A vehicle lifts carts by their cross members. This part is the seat that a member lands in, on top of the vehicle's hood. Datum: the middle of the seat, on the hood's surface.

- Member: 50 mm wide steel tube lying across the vehicle, longer than 600 mm. It may arrive 20 mm off the middle and must settle within 6 mm.
- Before lifting, the member's underside is 30 mm above the hood; 10 mm must stay clear as the vehicle drives under.
- The hood is 1.5 mm sheet on a 10 mm steel plate, 120 mm wide. Access is only from below, through 5.5 mm holes in the sheet at ±45 mm along travel and ±170 mm across; under each, a 14 mm hole through the plate gives room for a screw's head.
- Loads: 500 kg on one seat, and 785 N sideways in a hard stop.
- 400 a year.

The member has to slide into place under its own load, so the seat is a shallow trough with sloping sides. Its floor is 60 mm wide, which leaves 5 mm of play each way. The lips open to 98 mm at the top and catch a member that is 24 mm off. They rise 15.5 mm over 19 mm, about 39 degrees, steep enough for steel to slip down.

The section is constant, so it is extruded in 6063-T6 and sawn to 450 mm; 180 m a year is worth a simple die. Solid lips take the sideways push, and they give depth for threads where a folded sheet would have none. Four blind M5 holes go 11.5 mm up into them from below and don't break through the slope.

The floor is 3 mm thick, because the plate beneath carries the weight. At 18.5 mm high, the lips keep 11.5 mm clear.

The part in build123d (millimetres):

```python
"""Channel. The wedge lips centre a cross member of the cart."""

from build123d import *

CHANNEL = (103, 450, 18.5)
CHANNEL_FLOOR = 3
CHANNEL_FLAT = 60
CHANNEL_LIP = 2.5
CHANNEL_SCREWS = [(x, y) for x in (-45, 45) for y in (-170, 170)]
HIGH = (Align.CENTER, Align.CENTER, Align.MAX)


def symmetric(half):
    """An outline from its half at +x."""
    return half + [(-p[0], *p[1:]) for p in reversed(half)]


def outline(points, plane=Plane.XY):
    """A sketch through corners; a third number is a corner's radius."""
    with BuildSketch(plane) as sketch:
        with BuildLine():
            Polyline(*[p[:2] for p in points], close=True)
        make_face()
        for x, y, radius in (p for p in points if len(p) > 2):
            fillet(sketch.vertices().sort_by_distance((x, y, 0))[0], radius)
    return sketch.sketch


def at(origin, z=(0, 0, 1), x=(1, 0, 0)):
    return Location(Plane(origin, x_dir=x, z_dir=z))


def blind_holes(diameter, places, depth):
    """Drilled holes that end in a 118 degree point."""
    with Locations(*places):
        Cylinder(diameter / 2, depth, align=HIGH, mode=Mode.SUBTRACT)
        with Locations((0, 0, -depth)):
            Cone(0, diameter / 2, 0.3 * diameter, align=HIGH, mode=Mode.SUBTRACT)


CHANNEL_SECTION = symmetric([(CHANNEL[0] / 2, 0), (CHANNEL[0] / 2, CHANNEL[2]), (CHANNEL[0] / 2 - CHANNEL_LIP, CHANNEL[2]), (CHANNEL_FLAT / 2, CHANNEL_FLOOR)])
CHANNEL_TAP_DEPTH = 11.5

with BuildPart() as channel:
    extrude(outline(CHANNEL_SECTION, Plane.XZ), CHANNEL[1] / 2, both=True)
    blind_holes(5, [at((x, y, 0), (0, 0, -1)) for x, y in CHANNEL_SCREWS], CHANNEL_TAP_DEPTH)

result = channel.part
```
